A walking classroom robot shows its state with six lamps at the front. This piece holds them upright between two body plates. Positions are from its centre.

- The body plates are 3 mm thick and 40 mm apart. Each has a slot of 11.25 × 3.25 mm, centred, one straight above the other.
- Two lamp boards, 12 × 36 × 1.6 mm and 3 g each, lie against the back, centred 10.7 mm to each side.
- Each board has three lamps, 5 × 5 mm and 1.6 mm high, at heights −12, 0 and 12 mm. They shine forward.
- Each board has two 2 mm screw holes, 6 mm above and below its centre.
- Claws on the body plates leave 71 mm of width.
- In handling, a finger may press on the middle with 10 N.
- Indoor use; pupils fit and remove it with a screwdriver.
- 3,000 a year, from a shop that cuts plastic sheet.

The lamps need a flat, opaque carrier with square openings, so I cut it by laser from 3 mm black acrylic. The body is 35 × 40 mm with its corners cut off by 5 mm. A tab 11 mm wide and 3 mm long at top and bottom enters the plates' slots, so the panel needs no screws of its own.

Six 7 mm windows leave 1 mm round each lamp. The sheet is thicker than the lamps are high, so they sit 1.4 mm behind the front face, sheltered from knocks.

Between windows there are 5 mm bridges. Each of the four that face a board hole has a 1.35 mm pilot hole for a 1.7 mm tapping screw, with 1.8 mm of acrylic on either side. That thread will wear with repeated fitting, but it holds only 3 g.

The 10 N push gives 100 N mm over the 21 mm left beside the middle windows, or 3.2 MPa.

CAD program (FreeCAD, mm):

```python
"""Light panel, drawn lying flat about its centre: x across, y up, z to the front."""

import FreeCAD as App
import Part
from FreeCAD import Vector

T = 3  # cast acrylic, all plates
PILOT = 1.35  # for 1.7 tapping screws; they have only the sheet's thickness to bite in, and carry boards of 3 g
POST_L = 40
PANEL_W = 35
PANEL_TAB = 11
PANEL_CORNER = 5
LIGHT_X, LIGHT_PITCH, LIGHT_WINDOW = 10.7, 12, 7


def octagon(width, height, corner):
    x, y = width / 2, height / 2
    points = [
        Vector(x, y - corner, 0),
        Vector(x - corner, y, 0),
        Vector(-x + corner, y, 0),
        Vector(-x, y - corner, 0),
        Vector(-x, -y + corner, 0),
        Vector(-x + corner, -y, 0),
        Vector(x - corner, -y, 0),
        Vector(x, -y + corner, 0),
    ]
    return Part.Face(Part.makePolygon(points + points[:1]))


def light_screws():
    return [(side * LIGHT_X, k * LIGHT_PITCH / 2) for side in (-1, 1) for k in (-1, 1)]


def plate(width, height, x=0, y=0):
    return Part.makeBox(width, height, T, Vector(x - width / 2, y - height / 2, -T / 2))


panel = octagon(PANEL_W, POST_L, PANEL_CORNER).extrude(Vector(0, 0, T))
panel.translate(Vector(0, 0, -T / 2))
panel = panel.fuse(plate(PANEL_TAB, POST_L + 2 * T)).removeSplitter()

windows = [
    plate(LIGHT_WINDOW, LIGHT_WINDOW, side * LIGHT_X, k * LIGHT_PITCH)
    for side in (-1, 1)
    for k in (-1, 0, 1)
]
holes = [Part.makeCylinder(PILOT / 2, 2 * T, Vector(x, y, -T)) for x, y in light_screws()]
panel = panel.cut(windows + holes)

result = panel
Part.show(result)
```
